- Gives a hinge leaf firm hold in a hollow door made of 1 mm DC01 sheet, powder coated after all its steel parts are in. Two per door, 3,000 a year.
- Datum: the inner face of the door's side wall, at the door's rear plane and the leaf's lower end.
- The leaf lies on the rear plane. It is 5 mm thick and 40 mm high.
- Its two M5 x 12 countersunk screws sit 19 mm in from the wall, 10 and 30 mm up.
- The hinge's axis is 26 mm outboard of the screws and 8 mm behind the rear plane.
- The side wall runs 52 mm back from the door's face, and nothing holds its rear edge. The door's nearer end wall stands 17 mm past the leaf's end.
- Load: the door weighs about 200 N, which one hinge may carry alone. It also pulls 90 N sideways, in the plane of the door.
- Indoors, wiped with ethanol.

The door's sheet is too thin for a thread, so the screws need a thicker piece behind the leaf. I cut a plain block from 5 mm hot-rolled S235 by laser, then drill and tap it. The door's DC01 is cold-rolled sheet, normally sold only up to 3 mm. S235 is a low-carbon steel too, so it welds to the side wall and is coated with it, with plugs in the threads to keep the powder out.

At M5 x 0.8, 5 mm gives six turns of thread. The screws reach 7 mm past the leaf, so they use the full thickness.

The door's 200 N hangs 26 mm outboard, and the screws are 20 mm apart: 200 x 26 / 20 = 260 N on each, across the screw. With its share of the other loads, that is about 320 N, or 23 MPa in an M5.

The side wall is the weak spot. At the upper hinge the 90 N pulls it outward, 60 mm behind the door's face. If 110 mm of the wall shares the bending, that is 90 x 60 x 6 / (110 x 1 x 1) = 295 MPa at its fold, and DC01 yields at 280 MPa at most. So the side wall alone doesn't hold the plate firmly, and a tie of 3 mm S235, 30 mm wide and 22 mm long, joins the plate to the door's end wall as well. The tie laps 5 mm onto the plate's front face, which lets it pass the end wall's 14 mm return flange. It is welded along the plate's end, clear of the threads, before the plate goes into the door, and then to the end wall.

The end wall takes the 90 N along its own plane. The pull acts at the leaf's middle, 37 mm from that wall, and so tilts the tie. The door's 200 N, 7 mm outboard of the side wall, tilts it the same way: 90 x 37 + 200 x 7 = 4,730 Nmm in all. The return flange alone would bear 4,730 x 6 / (1 x 14 x 14) = 145 MPa, just over the 140 MPa usually taken as DC01's lowest yield. But it is folded from the end wall, and with only 20 mm of that wall it forms an angle with a section modulus of 53 mm3, which bears 4,730 / 53 = 89 MPa. At the lower hinge the nearer end wall is below the leaf, so that plate has its tie at the lower end: 1,500 a year of each hand.

The plate is 40 mm high, like the leaf, which gives a weld as long as the leaf. It is 30 mm wide, so 8.5 mm of steel lies beyond the screws' holes.

The model, in FreeCAD, with the tie placed for the upper hinge:

```python
"""Upper hinge plate with its tie, laid flat: X points out to the side wall, Y up the door, and Z from the rear plane into the door."""

import FreeCAD as App
import Part
from FreeCAD import Vector

WIDTH = 680
SIDE = WIDTH / 2
SHEET = 1
HINGE_AXIS = (346, -8)
HINGE_H = 40
HINGE_SCREW_X = -26
HINGE_SCREW_Z = (10, 30)

HINGE_PLATE_W, HINGE_PLATE_T = 30, 5
HINGE_PLATE_HOLES = [(HINGE_AXIS[0] + HINGE_SCREW_X - SIDE + SHEET, z) for z in HINGE_SCREW_Z]
TIE_T, TIE_LAP, END_WALL_GAP = 3, 5, 17  # the lower hinge's plate has its tie at the other end

part = Part.makeBox(HINGE_PLATE_W, HINGE_H, HINGE_PLATE_T, Vector(-HINGE_PLATE_W, 0, 0))
# The tie is welded on the plate's front face and reaches the door's end wall
tie = Part.makeBox(HINGE_PLATE_W, TIE_LAP + END_WALL_GAP, TIE_T, Vector(-HINGE_PLATE_W, HINGE_H - TIE_LAP, HINGE_PLATE_T))
part = part.fuse(tie)
for x, y in HINGE_PLATE_HOLES:
    part = part.cut(Part.makeCylinder(5 / 2, 3 * HINGE_PLATE_T, Vector(x, y, -HINGE_PLATE_T)))

result = part
Part.show(result)
```
